One small peg is to serve six places in a telescope's eyepiece, as a stop or a guide, so 120,000 are needed for 20,000 instruments a year. It is fitted from outside into aluminium tubes of 33.9, 32.25 and 38.8 mm diameter, with walls of 2.45, 1.6 and 3.2 mm. Nothing may stand out into their bores, where other parts slide. Outside the tube it engages slots 4.06 and 4.4 mm wide and the sides of notches. In the tightest place a rubber cover passes 1.8 mm above the tube's surface. The mating wall can begin 0.3 mm above the surface. The worst sideways load is 350 N on one peg, when a user forces a ring against its end. It must be removable for service, and it runs in grease.

A screw with a plain cylindrical head fits all six places. The head is 4 mm in diameter, for 0.06 mm of play in the narrower slots, and 1.2 mm high, which stays 0.6 mm under the cover and still gives 0.9 mm of contact where the mating wall starts late.

The thinnest wall sets the stem at 1.5 mm. So short a stem needs a fine thread, and I use M2.5 x 0.35. Its core of about 2.07 mm has 3.4 mm², so 350 N shears it at 104 MPa, which stainless steel 304 stands.

At 120,000 a year, heading with a rolled thread beats turning. Rolling leaves a short run-out under the head, so the tapped holes need a small counterbore to let it seat. A slot 0.6 mm wide and 0.5 mm deep takes the driver.

The peg is knocked from side to side, and if it worked loose, 1.7 turns would bring its head up against the rubber cover. So its thread has a dry locking patch, which still lets the peg be unscrewed for service. The patch is of nylon, which grips by being squeezed and so holds in a greasy hole too.

CAD program (FreeCAD, mm):

```python
"""Peg."""

import FreeCAD as App
import Part
from FreeCAD import Vector

# The thread has a dry locking patch of nylon, which isn't drawn
PEG_D, PEG_HEAD, PEG_THREAD, PEG_STEM, PEG_SLOT = 4, 1.2, (2.5, 0.35), 1.5, (0.6, 0.5)

head = Part.makeCylinder(PEG_D / 2, PEG_HEAD)
stem = Part.makeCylinder(PEG_THREAD[0] / 2, PEG_STEM, Vector(0, 0, -PEG_STEM))
peg = head.fuse(stem)

# A slot (width, depth) along x, across the end face
slot = Part.makeBox(
    2 * PEG_D,
    PEG_SLOT[0],
    PEG_SLOT[1],
    Vector(-PEG_D, -PEG_SLOT[0] / 2, PEG_HEAD - PEG_SLOT[1]),
)
peg = peg.cut(slot)

result = peg
Part.show(result)
```
